A small lid has to keep dust out of the guide cap on a fibre cleaner. It is pulled off by finger and thumb many times a day, and must let go before the cap does, which holds with 10 N.

Take the cap's front shoulder as zero, forward positive. From it a spigot stands out to 11.8 mm, 4.3 mm across. It has a throat of 4 mm from 0.3 to 1.15 mm and a ring of 4.4 mm from 1.4 to 1.8 mm. Nothing may touch the spigot's open end. The cap is 5.7 mm across at the shoulder and widens to a lip of 6.3 mm at 0.8 mm behind it; a groove for the strap's other eye follows, and from 2.1 mm back the cap is 7 mm across.

A strap ends in an eye of 6.1 mm bore, 1.2 mm wide, which sits on the lid at 13.35 mm and has to stay there in use. The tool lives in a pouch. Make 200,000 a year.

To come off first, the lid needs a weaker snap than the cap's 10 N; I aim for 5 N. Two pips in its mouth stand 4.2 mm apart and overlap the 4.4 mm ring by only 0.1 mm a side. The mouth bends oval to pass it, which suits LDPE, and the low pips let the moulding strip off its core.

The lid is 14.8 mm long with a 1 mm end wall, so 2 mm stays free in front of the spigot. It is 6.3 mm across and flares to 7.6 mm at the closed end, which gives the fingers something to pull on.

The strap's eye lies in a 6 mm groove, 1.3 mm wide, between the flare and a lip of 6.6 mm. The eye has to stretch over that lip once, at assembly. One mould half forms the closed end and the core forms the bore. The groove is trapped between flare and lip, so two slides, which part sideways, form it and the rest of the outside.

The model, in OpenSCAD:

```openscad
/*
Lid. Origin at the closed, flared end; Y runs back to the mouth, which meets the cap's shoulder at 14.8.

cap_front, lid_end and lid_eye_y count from the nose of the cleaner's body, also with Y running back.
*/

$fn = 144;  // a whole number of facets in pip_arc

play = 0.1;
clear = 0.3;  // on the diameter: sinks the pips' roots into the wall
seat_d = 4.3;
cap_front = -73.7;
lid_d = 6.3;
lid_flare_d = 7.6;
lid_end = -88.5;
lid_wall = 1;
mouth_d = 4.6;
lid_grip = 4.2;
pip_arc = 40;
lid_groove_d = 6;
lip_h = 0.3;
lip_w = 0.8;
eye_w = 1.2;
groove_w = eye_w + play;
lid_eye_y = lid_end + lip_w + groove_w / 2;

// A body of revolution about Y, from [diameter, y] corners; y = origin becomes 0.
module turned(profile, origin = 0, arc = 360) {
    rotate([-90, 0, 0])
        rotate_extrude(angle = arc)
            polygon([for (p = profile) [p[0] / 2, p[1] - origin]]);
}

// The corners of the bore that takes a seat.
function socket(mouth, floor_y) =
    [[mouth_d, mouth], [mouth_d, mouth - 1.8], [seat_d + play / 2, floor_y]];

// Two pips that pass a seat's ring by bending the mouth oval, and lie unstrained in its throat.
module pips(mouth, grip, origin) {
    outline = [
        [mouth_d, mouth],
        [grip, mouth - 0.7],
        [grip, mouth - 1.1],
        [mouth_d, mouth - 1.4],
        [mouth_d + clear, mouth - 0.7]
    ];
    for (a = [0, 180])
        rotate([0, a, 0])
            turned(outline, origin, arc = pip_arc);
}

// The corners of a groove for a strap's eye.
function groove(y, d, front_d, rear_d) = [
    [front_d, y - groove_w / 2],
    [d, y - groove_w / 2],
    [d, y + groove_w / 2],
    [rear_d, y + groove_w / 2]
];

module lid() {
    turned([
        [0, lid_end],
        [lid_flare_d - 0.5, lid_end],
        [lid_flare_d, lid_end + 0.25],
        each groove(lid_eye_y, lid_groove_d, lid_flare_d, lid_groove_d + 2 * lip_h),
        [lid_d, lid_eye_y + 3],
        [lid_d, cap_front],
        each socket(cap_front, lid_end + lid_wall),
        [0, lid_end + lid_wall]
    ], lid_end);
    pips(cap_front, lid_grip, lid_end);
}

lid();
```
